Springs pull the two parallel rods of a robot's linkage together, and each rod has a cross pin at either end to hang them on. The pin sits in the middle of a 6 mm hole, 19.5 mm long, through an aluminium fitting, and must never shift in it. On each side a plastic bush turns on the pin. The bush has a 6.05 mm bore, is 14.4 mm long, and its middle lies 19.5 mm from the pin's middle. A spring pulls on that middle with about 130 N. The bushes must not walk off, but have to be renewable with simple tools. Overall length is limited to 65 mm. It works in dust and splashes. 2,400 a year.

At the edge of the fitting the spring's lever is 19.5 - 9.75 = 9.75 mm, so 130 N bend the pin with 1.3 Nm. On 6 mm that is about 61 N/mm2, which plain 303 stainless carries without hardening. It also turns well and resists rust.

One diameter, 5.95 mm, serves both fits. In the hole it leaves 0.05 mm for retaining adhesive, and under the bushes 0.1 mm to turn freely. So the pin can be ground centreless in one pass after turning, with no step to locate.

E-clips keep the bushes on and come off with a screwdriver. Their grooves are 5 mm in diameter and 0.75 mm wide, and start 26.8 mm from the middle, 0.1 mm beyond the bush. At 58 mm overall, 1.45 mm remain outside each groove. The ends are chamfered by 0.3 mm, and both are alike, so the pin can go in either way.

The model, in build123d:

```python
"""Spring pin."""

from build123d import *

SPRING_Y = 19.5
SPRING_PIN_D = 6
SPRING_PIN_L = 58
BUSH_L = 14.4


def half_section(*points):
    """The half section (r, z) of a round piece."""
    with BuildSketch(Plane.XZ) as section:
        Polygon(*points, align=None)
    return section.sketch


def revolved(*points):
    with BuildPart() as piece:
        revolve(half_section(*points), Axis.Z)
    return piece.part


SPRING_PIN_FIT, E_CLIP = SPRING_PIN_D - 0.05, (5, 11, 0.7)              # DIN 6799: groove, outside, thickness
E_CLIP_Y, E_GROOVE_W = SPRING_Y + BUSH_L / 2 + 0.1, E_CLIP[2] + 0.05

r, half, root, far = SPRING_PIN_FIT / 2, SPRING_PIN_L / 2, E_CLIP[0] / 2, E_CLIP_Y + E_GROOVE_W
end = [(r, E_CLIP_Y), (root, E_CLIP_Y), (root, far), (r, far), (r, half - 0.3), (r - 0.3, half), (0, half)]

result = revolved(*end, *[(x, -z) for x, z in reversed(end)])
```
